Each aileron of our drone is 593 mm long and is cemented from four lengths. This one is the length next to the middle, used on both sides of it and on both wings: 600 a year.

The datum is the hinge axis, a 3 mm rod right through. The wing's lines ask for a round nose of 8 radius and flat flanks that run to an edge 1.6 thick, 60 behind the axis. At mid-span a rib 3 thick holds the rod with a tongue 7 high, which comes from ahead and whose round end lies 3.5 behind the axis; half of it falls to each neighbouring length. The surface swings 20° both ways and needs 0.5 of play on each side of that rib.

The servo drives the inner end, so up to 0.5 N m of twist passes through. It flies high, in rain, at -40 to 60 °C. Weight behind the hinge should be as low as possible.

Low weight calls for a thin closed tube, and 600 a year without tooling for printing. I print it in ASA, standing on end, 148.15 long, with walls 0.6 thick. The section encloses about 580 mm², so 0.5 N m gives 500 / (2 x 580 x 0.6) = 0.7 MPa of shear.

Caps close both ends and give the cement a face; they are 0.9 thick, and 2.9 behind the notch for the rib. A sleeve at the hinge carries the 3.3 bore for the rod as far as that notch, and a thin web ties it to both flanks. At the end toward mid-span the nose is cut back 2 deep, to 4.2 behind the axis: half of the rib's 3 mm plus 0.5 of play.

Sealed, it would swell with height and hold water. So the rearmost 4 of the hollow runs on through both caps, and joins the next length's to breathe and drain at the aileron's ends. That alone would serve only the part behind the web: from cap to cap, the web would seal off the 11 cm³ ahead of it. So it stops 3 short of each cap, above and below the bore's sleeve, which runs on. Through these gaps the nose breathes, and drains into the rear part when the surface swings down, whichever way up the length is fitted. In print the web starts as a bridge of only 5 from the sleeve to each flank, and needs no support.

The model, in CadQuery:

```python
"""Aileron."""

import math
import cadquery as cq

WING_TE = -206
BLUNT = 0.8  # each skin's thickness at a trailing edge
AILERON = (515, 1108, -146)  # from, to, y of the hinge
PLY = 3
PLAY = 0.1  # on each side of a slot or a glued edge
HINGE_PLAY = 0.5
HINGE_BORE = 3.3
SURFACE_WALL = 0.6
SURFACE_CAP = 0.9
TONGUE = 7  # height of the tongue by which the wing's middle rib holds the hinge rod
SURFACES = {"aileron": (*AILERON, 3.4, 8, WING_TE)}  # from, to, hinge y, hinge z, nose radius, trailing edge
LENGTHS = {"aileron": 4}  # each is cemented from so many capped lengths, and its seams are filled
SURFACE_VENT = 4  # so much of a surface's hollow, along its trailing edge, runs on through caps and rib: it breathes and drains into the end gaps
WEB_GAP = 3  # between the web at the hinge and each cap: the nose breathes and drains through it into the rear part


def flank(surface, side):
    """The angle by which a surface's upper (1) or lower (-1) flank falls from its nose to its trailing edge."""
    _, _, y, z, r, rear = SURFACES[surface]
    high = BLUNT - side * z
    return math.degrees(math.asin(r / math.hypot(y - rear, high)) - math.atan2(high, y - rear))


def surface_section(surface, inset=0.0, offset=0.0):
    """About its hinge: a round nose and two flat flanks."""
    _, _, y, z, r, rear = SURFACES[surface]
    angle, end = math.radians(flank(surface, 1) + flank(surface, -1)) / 2, -math.hypot(y - rear, z) + 10 * inset
    top_x, top_y = -math.sin(angle) * (r - inset), math.cos(angle) * (r - inset)
    tip = top_y + (end - top_x) * math.tan(angle)
    return (
        cq.Workplane("XY", origin=(0, 0, offset))
        .moveTo(top_x, -top_y)
        .threePointArc((r - inset, 0), (top_x, top_y))
        .lineTo(end, tip)
        .lineTo(end, -tip)
        .close()
    )


NOTCH_DEPTH, NOTCH_FLOOR = PLY / 2 + HINGE_PLAY, -TONGUE / 2 - 0.7  # half the room for the middle hinge


def surface_length(surface):
    return (SURFACES[surface][1] - SURFACES[surface][0]) / LENGTHS[surface]


surface = "aileron"

length, r = surface_length(surface) - PLAY, SURFACES[surface][4]

hollow = (
    surface_section(surface, SURFACE_WALL, SURFACE_CAP)
    .extrude(length - 2 * SURFACE_CAP - NOTCH_DEPTH)
    .cut(cq.Workplane("XY").circle(HINGE_BORE / 2 + SURFACE_WALL).extrude(length))
)

# the web; its edges lie within the skin
web = (
    cq.Workplane("XY", origin=(0, 0, SURFACE_CAP + WEB_GAP))
    .rect(SURFACE_WALL, 2 * r - SURFACE_WALL)
    .extrude(length - 2 * (SURFACE_CAP + WEB_GAP) - NOTCH_DEPTH)
)

hollow_end = hollow.faces("<X").val().Center().x
vent = surface_section(surface, SURFACE_WALL).extrude(length).intersect(
    cq.Workplane("XY", origin=(hollow_end + SURFACE_VENT, 0, 0))
    .box(2 * SURFACE_VENT, 4 * r, length, centered=(False, True, False))
    .translate((-2 * SURFACE_VENT, 0, 0))
)

bore = cq.Workplane("XY").circle(HINGE_BORE / 2).extrude(length)

notch = cq.Workplane("XY", origin=(NOTCH_FLOOR, 0, length - NOTCH_DEPTH)).box(
    30, 30, NOTCH_DEPTH, centered=(False, True, False)
)

result = (
    surface_section(surface)
    .extrude(length)
    .cut(hollow)
    .union(web)
    .cut(vent)
    .cut(bore)
    .cut(notch)
)
```
